- Passes torque from the flexible cup of a strain wave gear to a wrist joint's output flange: 28 N m peak, with shocks in a collision.
- Datum: output seam, z into the joint.
- Flange: top at z = 8, six M3 threads on Ø27, first at 15°; two Ø4 dowels on Ø27 at 45° and 225°. Access is only from the gear's side, before the cup goes in.
- Roller bearing: bore 35, z 5.5 to 15.5; its inner ring must be clamped against the flange.
- Cup: boss Ø23 on a face at z = 19.5, six M3 screws on Ø17 from 0°, three Ø3 pins at 30°, 150° and 270°. The cup's floor outside the boss flexes and must stay free.
- Cable tube Ø11, which also centres the cup; it must run true for an encoder. Its seat in this part is ground to 11.02 to 11.03.
- Housing round it: Ø52.
- Greased; 3,000 a year.

Three jobs meet in a piece 11 mm long: clamp the bearing, carry the cup and hold the cable tube. It is turned in 7075-T6.

A Ø35 body fits the bearing's bore, and a lip, 3 thick and Ø42, presses on the inner ring. Six M3 at 1.8 N m give about 18 kN, or 18,000 / (π × 35 × 3) = 55 MPa of shear at the lip's root, which has a 0.5 radius. Bending there is the greater load: the ring presses about 2 mm out from the root. The six Ø6 counterbores go deeper than the lip and come within 1 mm of the root, so only about π × 35 − 6 × 6 = 74 mm of it is backed. That gives 18,000 × 2 / (74 × 3² / 6) = 324 MPa, two thirds of the alloy's yield of about 500. The body ends 0.3 short of the flange, so the ring takes the clamp. The screw heads are sunk 0.2 below the lip's face, out of the cup's way.

The cup stands on a Ø22 pad, 1 high, so its floor can flex. Its six screws at 2.2 N m hold about 6 × 3.7 kN × 0.15 × 8.5 mm = 28 N m by friction. That is no margin, so the three pins take the shocks. The bore is held to H6 for a light press on the tube.

The model, in build123d:

```python
"""Small output hub."""

from collections import namedtuple
from dataclasses import dataclass
from build123d import *

LEAD, EDGE = 0.5, 0.3  # lead-in chamfers
TIGHT = 0.01  # bearing seats and wave generators, k5
SNUG = 0.01  # clearance of the pilots that centre the gear and the output encoder
NIP = 0.3  # stays open where screws clamp a bearing ring, whose width may be 0.12 under
CLEAR = {2.5: 2.7, 3: 3.4, 4: 4.5, 5: 5.5, 6: 6.6}
COUNTERBORE = {2.5: 5.0, 3: 6.0, 4: 7.5, 5: 9.0}
DOWEL_TIGHT = 2.97
LOCATOR_TIGHT = 3.97
FLANGE_TOP = 8
HUB_LIP = 3
HUB_ROOT = 0.5
HUB_SINK = 0.2
ROLLER_Z, ROLLER_W = 5.5, 10  # crossed roller bearing
CUP_Z = ROLLER_Z + ROLLER_W + HUB_LIP + 1
CUP_PILOT = 3
COVER_T = 5
TUBE_D = 11
TUBE_END = 10
TUBE_SEAL_W = 3
WAVE_H = 1.4
ENCODER_ROOM = 7
ENCODER_GAP = 0.4
READ_HEAD = (5, 5, 1)
BOARD_T = 1.6
BOARD_DEPTH = 9.5
PLATE_LEG = 3
Link = namedtuple("Link", "count turn dowel")  # screws into the next link: how many, and the direction of the first; and that of the two dowels, to each side
Hub = namedtuple("Hub", "thread count pcd turn")  # screws from the hub into the output flange
Arm = namedtuple("Arm", "screws pin")  # of an arm tube: the direction of its two opposite rows of screws, and that of the cross pin
Gear = namedtuple("Gear", "size ratio pitch_d depth rated peak")
Spline = namedtuple("Spline", "d width pcd count screw")
Boss = namedtuple("Boss", "d bore thick pcd count thread screw dowels")  # of the flexspline
Cam = namedtuple("Cam", "bore groove")  # of the wave generator and its circlip
Bearing = namedtuple("Bearing", "bore d width")
Motor = namedtuple("Motor", "d stack winding rim gap_d bore lead rated peak")
FRONT_BEARING, REAR_BEARING, TUBE_BEARING = Bearing(17, 26, 5), Bearing(20, 27, 4), Bearing(TUBE_END, 15, 4)  # 6803, 6704, 6700


@dataclass(eq=False)
class Size:
    """One size of joint module, with the diameters and heights that follow from its units."""
    name: str
    dia: float
    length: float  # seam to the cap's seat
    branch_z: float
    branch_x: float  # barrel axis to the branch's face
    cap_turn: float
    mark_turn: float
    wall: float  # of the housing, where it is cored
    metal: str  # of the output hub
    link: Link
    hub: Hub
    arm: Arm
    seal_d: float
    gear: Gear
    spline: Spline
    boss: Boss
    cam: Cam
    motor: Motor
    carrier_land: float  # the length over which the motor carrier lies in the housing, on heat paste
    carrier_screw: float
    post: float  # standoffs under the board

    def __post_init__(self):
        self.bore, self.lid_seat, self.lid_d, self.cap_pcd = self.dia - 14, self.dia - 11.5, self.dia - 19, self.dia - 7
        self.retainer_d, self.retainer_pcd = self.dia - 4, self.dia - 12
        self.roller_d, self.roller_bore, self.land_d = self.dia - 20, self.dia - 45, self.dia - 40
        self.pilot_d, self.link_pcd, self.link_bore, self.link_ring = self.dia - 6, self.dia - 15, self.dia - 22, self.dia - 26
        self.retainer_ring, self.dowel_pcd = self.roller_d + 1, self.roller_bore - 8
        self.cover_d, self.carrier_pcd = self.bore - 1, self.bore - 8
        self.hub_top = CUP_Z + (CUP_PILOT if self.boss.bore > TUBE_D else 0)
        self.spline_z = CUP_Z + self.gear.depth
        self.cover_z = self.spline_z + self.spline.width
        self.cam_top = self.cover_z - 0.3
        self.carrier_z = self.cover_z + COVER_T
        self.land_top = self.carrier_z + self.carrier_land
        self.front_z = self.cover_z + 1.5
        self.front_top = self.front_z + FRONT_BEARING.width
        self.stack_z = self.carrier_z + 1 + self.motor.winding
        self.stack_top = self.stack_z + self.motor.stack
        self.winding_d = self.motor.d - 2 * self.motor.rim
        self.board_z = self.length - BOARD_DEPTH
        self.brake_z = self.board_z - self.post
        self.rear_z = self.brake_z - WAVE_H - REAR_BEARING.width
        self.carrier_seat = self.cover_z + 0.5 + self.carrier_screw
        self.motor_ring_z = self.board_z - ENCODER_ROOM + 0.5
        self.tail_z = self.motor_ring_z + 2
        self.tube_bearing_z = self.tail_z - TUBE_BEARING.width
        self.tube_seal_z = self.tube_bearing_z - TUBE_SEAL_W - NIP
        self.track_z = self.board_z - READ_HEAD[2] - ENCODER_GAP
        self.output_ring_z = self.track_z - 2.5
        self.plate_z = self.board_z + BOARD_T + PLATE_LEG


SMALL = Size("Small", dia=80, length=98, branch_z=54, branch_x=48, cap_turn=45, mark_turn=180,
             wall=3.5, metal="aluminium 7075-T6", seal_d=47,
             link=Link(count=8, turn=0, dowel=78), hub=Hub(thread=3, count=6, pcd=27, turn=15), arm=Arm(screws=112.5, pin=202.5),
             gear=Gear(size=14, ratio=100, pitch_d=35.6, depth=18.5, rated=7.8, peak=28), spline=Spline(d=50, width=6, pcd=44, count=6, screw=14),
             boss=Boss(d=23, bore=11, thick=3, pcd=17, count=6, thread=3, screw=12, dowels=3), cam=Cam(bore=15, groove=14.3),
             motor=Motor(d=50, stack=8, winding=4, rim=1.6, gap_d=35, bore=26, lead=1.1, rated=0.25, peak=0.4), carrier_land=9, carrier_screw=12, post=16)


def circle(pcd, count, z=0, turn=0):
    """Places on a bolt circle."""
    return [Rot(0, 0, turn + 360 * k / count) * Pos(pcd / 2, 0, z) for k in range(count)]


def half_section(*corners):
    """The half section of a round piece, from corners (diameter, z) or (diameter, z, chamfer)."""
    spots = [Vector(c[0] / 2, c[1]) for c in corners]
    points = []
    for k, (corner, spot) in enumerate(zip(corners, spots)):
        beside = (spots[k - 1], spots[(k + 1) % len(spots)])
        points += [spot + (other - spot).normalized() * corner[2] for other in beside] if len(corner) > 2 else [spot]
    with BuildSketch(Plane.XZ) as section:
        with BuildLine():
            Polyline(*points, close=True)
        make_face()
    return section.sketch


def rounded(section, radius, *corners):
    """A half section with these of its corners (diameter, z) rounded."""
    with BuildSketch(Plane.XZ) as blended:
        add(Plane.XZ.to_local_coords(section))
        fillet([blended.vertices().sort_by_distance((d / 2, z))[0] for d, z in corners], radius)
    return blended.sketch


def hub_screws(s, z=0):
    return circle(s.hub.pcd, s.hub.count, z, s.hub.turn)


def hub_dowels(s, z=0):
    return circle(s.dowel_pcd, 2, z, s.hub.turn + 180 / s.hub.count)


def cup_screws(s, z=0):
    return circle(s.boss.pcd, s.boss.count, z)


def cup_dowels(s, z=0):
    """In the wrists, the friction under six M3 screws, tightened to 2.2 N m, carries the drive's peak torque. These take the shock of a collision, and have room enough to go in together."""
    return circle(s.boss.pcd, s.boss.dowels, z, 180 / s.boss.count)


HUB_Z, HUB_SHOULDER = FLANGE_TOP + NIP, CUP_Z - 1  # the gap to the flange lets the screws clamp the inner ring


def hub_section(s):
    seat, rim, pad, pilot, lip = s.roller_bore + TIGHT, s.roller_bore + 7, s.boss.d - 1, s.boss.bore - SNUG, ROLLER_Z + ROLLER_W
    nose = [(pilot, CUP_Z), (pilot, s.hub_top, LEAD)] if s.hub_top > CUP_Z else []  # the small flexspline centres on the cable tube
    return rounded(half_section((TUBE_D, HUB_Z, EDGE), (seat, HUB_Z, LEAD), (seat, lip), (rim, lip), (rim, HUB_SHOULDER, EDGE),
                                (pad, HUB_SHOULDER), (pad, CUP_Z), *nose, (TUBE_D, s.hub_top)), HUB_ROOT, (seat, lip))


def hub_seat(s):
    return HUB_SHOULDER - HUB_SINK - s.hub.thread


s = SMALL

with BuildPart() as part:
    revolve(hub_section(s), Axis.Z)
    with Locations(hub_screws(s, CUP_Z)):
        CounterBoreHole(CLEAR[s.hub.thread] / 2, COUNTERBORE[s.hub.thread] / 2, CUP_Z - hub_seat(s))
    with Locations(cup_screws(s)):
        Hole(s.boss.thread / 2)
    with Locations(hub_dowels(s)):
        Hole(LOCATOR_TIGHT / 2)
    for place in cup_dowels(s):
        with Locations(place):
            Hole(DOWEL_TIGHT / 2)

result = part.part
```
